Each drive wheel of a delivery robot slides up and down on a rail, and a coil spring presses it to the floor. This part passes the spring's force to the wheel's mounting plate and limits the travel.

- Spring: upright, 28 mm outside, 23 inside. It gives 92 N at rest and 116 N at the top of the travel.
- Mounting plate: upright and 10 mm thick, its face 15 mm from the spring's axis. It has two 5.5 mm holes at one height, 14 mm to either side of that axis.
- A fixed 12 mm stem stands on the spring's axis. Two rubber rings on it, 20 mm outside, face each other 38 mm apart. The part moves between them, 10 mm down and 12 mm up from rest.
- On a ridge the loaded robot can rest on its two drive wheels, with this part against the upper ring. It then carries up to 500 N.
- It must not touch the stem.
- Indoor use; 400 a year.

The rings fix the height: 38 mm less 22 mm of travel leaves 16 mm. The rest is a small plain block, so I saw it from aluminium flat bar and drill it in a jig.

It is 30 mm wide, which puts the whole 28 mm spring on metal with 1 mm to spare each side. The 14 mm bore clears the stem by 1 mm all round and still leaves the 20 mm rubber rings a 3 mm wide land to strike.

Two M5 threads, 17 mm deep, enter from the plate's side. At 28 mm apart they pass the bore with 4.5 mm of metal between, and a length of 40 mm leaves 3.5 mm outside them. The load presses 15 mm out from the plate: 500 N x 15 mm, held over the 8 mm from the screws to the lower edge, is about 470 N a screw. That is little for M5.

The model, in OpenSCAD:

```openscad
// Spring lug. Seats the spring, and runs between the two stop rings

$fn = 96;
eps = 0.01;

LUG = [30, 40, 16];
LUG_BORE = 14;
LUG_SCREWS = 28;
LUG_TAP = 17;

// A place on an axis that runs along x; its Z is +x, its X is +y.
module along_x(y, z, x = 0) {
    translate([x, y, z]) rotate([90, 0, 90]) children();
}

// A blind thread from the face at z, going down; the tap drill runs three pitches further.
module tapped_bore(m, pitch, depth, z) {
    r = (m - pitch) / 2;
    floor_z = depth + 3 * pitch;
    translate([0, 0, z])
        rotate_extrude()
            polygon([
                [0, eps],
                [m / 2, eps],
                [m / 2, -depth],
                [r, -depth],
                [r, -floor_z],
                [0, -floor_z - 0.6 * r]
            ]);
}

difference() {
    cube(LUG, center = true);
    cylinder(d = LUG_BORE, h = LUG[2] + 2 * eps, center = true);
    for (y = [-LUG_SCREWS / 2, LUG_SCREWS / 2])
        along_x(y, 0) tapped_bore(5, 0.8, LUG_TAP, LUG[0] / 2);
}
```
